While a pump starts on a full vessel, its second stage must be able to blow off into the silencer above, and must be shut off from it afterwards. A 12 mm rubber ball does this by its own weight. Design the body that guides and seats it, 300 a year.

Zero is the floor of the lower bore, with heights upward.
- Below, in the housing: bore 22 mm, from 0 to 11, with a 10 mm gas port in its floor.
- Above, in the silencer: bore 22 mm, from 25 up to a pierced roof at 42, which stops the ball. The holes are 4 mm wide, on a 13 mm circle.

The two bores belong to separate assemblies and are never quite in line. Both joints must be gas-tight, and the silencer lifts off without tools at this joint. Gas: air and water vapour at about 100 °C.

Two bores out of line can't both hold a rigid plug, so the body floats. It is 21.85 mm across in 22 mm bores, with an O-ring near each end, and can tilt a little. The grooves leave 1.5 mm for a 2 mm cord, a squeeze of 25%. At 41 mm long it has 1 mm to spare under the roof and can't fall out.

Wet gas calls for stainless, so it is turned from 304. Both grooves, guide and seat are cut in one chucking, so that the ball drops true.

An 8 mm throat ends in a 90° seat. The 12 mm ball touches that on an 8.5 mm circle and lifts at a few hundred pascals. Its guide is 12.5 mm wide, which alone would choke the flow. Six 4 mm flutes round the guide, together with the gap at the ball, pass a little more than the throat's 50 mm². The ball rises 6.5 mm to the roof.

The model, in CadQuery:

```python
"""Relief valve body. Floats on two O-rings between housing and silencer, so that they need not be quite in line"""

from math import cos, radians, sin
import cadquery as cq

RING_DEPTH = 1.5
RING_ROOM = 5.2


def polar(r, degrees):
    return r * cos(radians(degrees)), r * sin(radians(degrees))


RELIEF_BORE = 22
LEAD_IN = 0.5
SPIGOT_GROOVE_AT = 3
RELIEF_L = 41
RELIEF_BALL_D = 12
RELIEF_SEAT_D = 8
RELIEF_THROAT = 25
RELIEF_FLUTES, RELIEF_FLUTE_D, RELIEF_FLUTE_AT, RELIEF_MOUTH = [polar(6.5, 60 * i) for i in range(6)], 4, RELIEF_THROAT + 3, (17.5, 2)


def turned(*points):
    """Revolves a profile of radius and height about z."""
    return cq.Workplane("XZ").polyline(points).close().revolve(360, (0, 0), (0, 1))


def plug_end(socket_d, play):
    """The profile of a nose that plugs into a socket on an O-ring, from z = 0 up: lead-in and groove."""
    r, root, low = (socket_d - play) / 2, socket_d / 2 - RING_DEPTH, SPIGOT_GROOVE_AT
    return (r - LEAD_IN, 0), (r, 1), (r, low), (root, low), (root, low + RING_ROOM / 2), (r, low + RING_ROOM / 2)


def ball_seat(ball_d, throat_d, throat_l, top):
    """The profile from the top of a ball's guide, down its 90 degree seat, to the throat's mouth at z = 0."""
    guide, r = ball_d / 2 + 0.25, throat_d / 2
    return (guide, top), (guide, throat_l + guide - r), (r, throat_l), (r, 0)


nose, (mouth, deep) = plug_end(RELIEF_BORE, 0.15), RELIEF_MOUTH
body = turned(*nose, *[(r, RELIEF_L - z) for r, z in nose[::-1]], (mouth / 2, RELIEF_L), (mouth / 2, RELIEF_L - deep),
              *ball_seat(RELIEF_BALL_D, RELIEF_SEAT_D, RELIEF_THROAT, RELIEF_L - deep))
flutes = (
    cq.Workplane("XY", origin=(0, 0, RELIEF_FLUTE_AT))
    .pushPoints(RELIEF_FLUTES)
    .circle(RELIEF_FLUTE_D / 2)
    .extrude(RELIEF_L - RELIEF_FLUTE_AT)
)

result = body.cut(flutes)
```
